- Job: one of two side plates that form a fork at the end of a rockbreaker's boom. The next arm swings between them on a 70 mm pin.
- Datum: the pin's axis, and the boom's middle plane.
- The swinging arm is 180 mm wide at the pin and needs 5 mm of room each side.
- The pin's boss has a 100 mm spigot, welded into this part.
- Behind, the boom's 10 mm web ends 560 mm from the pin, with its outer face 115 mm from the middle plane.
- Top and bottom flanges lie on straight lines, 180 mm apart at the pin and 267 at the web's end. Between the plates they are notched for the arm, up to 400 mm from the pin.
- A 25 mm doubler is welded on the outer face, from the boss back across the joint to 1,020 mm from the pin. It stays 15 mm inside the top and bottom edges.
- Load on each plate: 95 kN from the pin, plus 61 kN push or pull when the arm rakes sideways. With the arm hanging straight down, raking twists the fork with 25 kN·m instead: 119 kN up on one plate and down on the other.
- Outdoors, shaken by a hammer; 120 a year.

The plate fills the space between the arm's clearance, 95 mm from the middle plane, and the web's outer face at 115 mm. That makes it 20 mm thick, twice the web, just where the pin's load enters. Its outer face runs flush with the web, so a doubler can lie flat across the joint.

For a pull along the boom, the weakest section is beside the boss: (180 − 100) × 20 = 1,600 mm². With 95 + 61 = 156 kN it sees 98 MPa. Structural steel S355 leaves room for shock and for the welds.

Twist is harder on the plate. Where the flanges' notch ends, 400 mm from the pin, it is 242 mm deep, and 119 kN bends it with 119,000 × 400 / (20 × 242² / 6) = 244 MPa. The pin's 95 kN makes that 263 MPa, too near the steel's yield of 345 for a welded fork behind a hammer. So the plate must not be used without its 25 mm doubler, which is 212 mm deep there and brings the stress down to about 142 MPa.

Top and bottom edges follow the flanges, and the end is rounded to 90 mm radius about the pin. The hole is 100.1 mm, a close fit for welding the spigot.

It is a flat profile cut from plate, and the same piece serves both sides.

The model, in OpenSCAD:

```openscad
// Boom fork.
//
// The origin is the pin at the boom's foot. This part's own pin, the elbow, is at x = 3900, and the plate slopes down toward it by 17.6 degrees.
// z = 0 is a face of the plate, not the boom's middle plane.

$fn = 192;

BOOM_LENGTH = 3900;
CHEEK_T = 20;
WELD_GAP = 0.1;  // a plate's hole is dressed to its boss at fit-up, and the weld's bevel and bead are left out
MAIN_SPIGOT_D = 100;
BOOM_WEB = [[0, 0, 82], [1630, 380, 590], [BOOM_LENGTH, 0, 90], [1600, -590, -1010]];  // circles: x, y, radius
FORK_LENGTH = 560;
eps = 1;

// The heading of the straight run from circle a to circle b, clockwise round the outline.
function heading(a, b) =
    atan2(b.y - a.y, b.x - a.x) - asin((a[2] - b[2]) / norm([b.x - a.x, b.y - a.y]));

FRONT_TOP = heading(BOOM_WEB[1], BOOM_WEB[2]);
FRONT_BOTTOM = heading(BOOM_WEB[2], BOOM_WEB[3]);
BOOM_NOSE = (FRONT_TOP + FRONT_BOTTOM + 180) / 2;  // slope of the front limb's centreline

// The front limb of the web, from the rounded nose at the elbow back to a square cut.
// The elbow is at the origin and the limb runs along -x.
module boom_web(length) {
    nose_r = BOOM_WEB[2][2];
    taper = BOOM_NOSE - FRONT_TOP;  // of each edge to the centreline
    half_width = (nose_r + length * sin(taper)) / cos(taper);
    sweep = 90 - taper;
    steps = $fn / 2;

    polygon([
        [-length, -half_width],
        for (i = [0:steps])
            let (a = -sweep + 2 * sweep * i / steps)
            nose_r * [cos(a), sin(a)],
        [-length, half_width]
    ]);
}

translate([BOOM_LENGTH, 0, 0])
    difference() {
        rotate([0, 0, BOOM_NOSE])
            linear_extrude(height = CHEEK_T)
                boom_web(FORK_LENGTH);
        translate([0, 0, -eps])
            cylinder(d = MAIN_SPIGOT_D + WELD_GAP, h = CHEEK_T + 2 * eps);
    }
```
